The cover of a two-cell battery box stays taped to a toy's gearbox, and the box comes off it for new cells, by hand. Take x from the box's middle toward its tail, and z from the taped face into the box. The box is 68 × 34 mm and meets the cover at z = 5.5, with a lip inside at y = ±15.75. Its head wall ends at x = −31.7. A window there, 10 mm wide, has a sill at z = 2.3 that drops to 1.4 over the outer 1.4 mm. The tail lip has a window 5.4 mm wide from z = 2.8 to 4.2. Contact plates reach down to z = 1.9. The cells lie at y = ±7.3, with undersides at z = 2.25. The tape covers 26 × 15 mm round x = 2.5. Volume: 50,000 a year.

The box has to let go when a thumb pushes it along and hold otherwise, so the cover engages both ends by sliding. It's moulded in ABS with 1.15 mm walls and a 1.3 mm floor.

At the tail a tongue 5 mm wide and 1 mm thick enters the lip's window. At the head a 4.4 mm latch passes over the sill, and its barb drops 0.5 mm behind it. The barb slopes at 45° on both sides, so a push frees it as well as shuts it; I estimate 15 to 25 N, still to be tested. The floor bends as the barb rides over, and the 0.6 mm below the contact plates leaves room for that.

An opening in the floor lets the mould's steel form the underside of the tongue, which saves a slide. Two ribs 0.65 mm high stop 0.3 mm below the cells and limit their rattle. A ribbed grip, 0.3 mm deep, lies clear of the tape.

The model, in CadQuery:

```python
"""Battery cover. Slides toward the head until the tail tongue and the latch have entered the box. The barb slopes both ways, so a push on the box frees it."""

import math
import cadquery as cq

DRAFT, FINE_DRAFT = 1, 0.5
FIT = 0.1
BOX_LONG = 68
BOX_WIDE = 34
BOX_R, BOX_END_R, SEAM, HEAD_WALL = 3, 1.1, 5.5, 2.3
COVER_WALL = 1.15
COVER_FLOOR = 1.3
WINDOW_SILL = 2.3
WINDOW_DEEP = 1.4
LATCH_WIDE, LATCH_THICK, BARB, BARB_LAND, BARB_BACK = 4.4, 1, 0.5, 0.1, 45
TONGUE_WIDE, TONGUE_LONG, TONGUE_LOW = 5, 1.8, 3
GRIP_AT, GRIP_LONG, GRIP_WIDE, GRIP_DEEP, GRIP_R, GRIP_PITCH, GRIP_RIBS = -24, 11, 10, 0.3, 1, 2, 4
CELL_APART = 14.6
RIB = 1.2
CELL_RIB_LONG, CELL_RIB_HIGH = 28, 0.65  # ribs on the cover, under the cells


def tan(degrees):
    return math.tan(math.radians(degrees))


BOX_HEAD, BOX_TAIL = -BOX_LONG / 2, BOX_LONG / 2


def block(x0, x1, y0, y1, z0, z1, draft=0):
    """A block with these sizes at z0, which narrows by the draft on its way to z1."""
    return (
        cq.Workplane("XY", origin=((x0 + x1) / 2, (y0 + y1) / 2, z0))
        .rect(x1 - x0, y1 - y0)
        .extrude(z1 - z0, taper=draft)
    )


def cover_skin():
    """The outside below the seam, drafted down from the seam and rounded at the tail."""
    return (
        block(BOX_HEAD, BOX_TAIL, -BOX_WIDE / 2, BOX_WIDE / 2, SEAM, 0, FINE_DRAFT)
        .edges()
        .filter(lambda e: e.Length() > BOX_WIDE + 1 and e.Center().z < SEAM - 1)
        .fillet(BOX_R)
        .edges()
        .filter(lambda e: e.Center().x > BOX_TAIL - 1 and e.Center().z < SEAM - 0.01)
        .fillet(BOX_END_R)
    )


def tongue_steel():
    """The steel that reaches through the cover's floor to form the underside of its tail tongue."""
    wall = BOX_TAIL - COVER_WALL - 0.05
    return block(wall - TONGUE_LONG, wall, -TONGUE_WIDE / 2, TONGUE_WIDE / 2, 0, TONGUE_LOW)


def cover_room():
    inside = BOX_WIDE / 2 - COVER_WALL
    return (
        block(-BOX_LONG, BOX_TAIL - COVER_WALL, -inside, inside, SEAM, COVER_FLOOR, FINE_DRAFT)
        .faces("<Z")
        .edges()
        .filter(lambda e: e.Length() > BOX_LONG)
        .fillet(BOX_R - COVER_WALL)
    )


start = BOX_HEAD + HEAD_WALL + FIT
under, back = WINDOW_SILL + FIT, (BARB + FIT) / tan(BARB_BACK)
barb = BOX_HEAD + WINDOW_DEEP - back

cover = (
    cover_skin()
    .intersect(block(start, BOX_LONG, -BOX_WIDE, BOX_WIDE, SEAM, -1, FINE_DRAFT))
    .cut(cover_room())
)

latch = (
    cq.Workplane("XZ")
    .polyline([
        (start + 0.1, COVER_FLOOR), (start + 3.5, COVER_FLOOR), (start + 1.2, under + LATCH_THICK), (BOX_HEAD + 0.1, under + LATCH_THICK),
        (BOX_HEAD + 0.1, under), (barb - BARB_LAND, WINDOW_SILL - BARB), (barb, WINDOW_SILL - BARB), (barb + back, under), (start + 0.1, under),
    ])
    .close()
    .extrude(LATCH_WIDE / 2, both=True)
)
cover = cover.union(latch)

steel = tongue_steel().val().BoundingBox()
tongue = block(steel.xmin, BOX_TAIL - COVER_WALL / 2, steel.ymin, steel.ymax, TONGUE_LOW, TONGUE_LOW + LATCH_THICK)
cover = cover.union(tongue).cut(tongue_steel())

cell_ribs = (
    cq.Workplane("XY", origin=(0, 0, COVER_FLOOR))
    .pushPoints([(0, -CELL_APART / 2), (0, CELL_APART / 2)])
    .rect(CELL_RIB_LONG, RIB)
    .extrude(CELL_RIB_HIGH, taper=DRAFT)
)
cover = cover.union(cell_ribs)

grip = (
    cq.Workplane("XY", origin=(GRIP_AT + GRIP_LONG / 2, 0, 0))
    .placeSketch(cq.Sketch().rect(GRIP_LONG, GRIP_WIDE).vertices().fillet(GRIP_R))
    .extrude(GRIP_DEEP, taper=30)
)
grip_ribs = (
    cq.Workplane("XY", origin=(GRIP_AT + GRIP_LONG / 2, 0, GRIP_DEEP))
    .rarray(GRIP_PITCH, 1, GRIP_RIBS, 1)
    .rect(GRIP_PITCH / 2, GRIP_WIDE - GRIP_PITCH)
    .extrude(FIT - GRIP_DEEP, taper=30)
)
cover = cover.cut(grip).union(grip_ribs)

result = cover
```
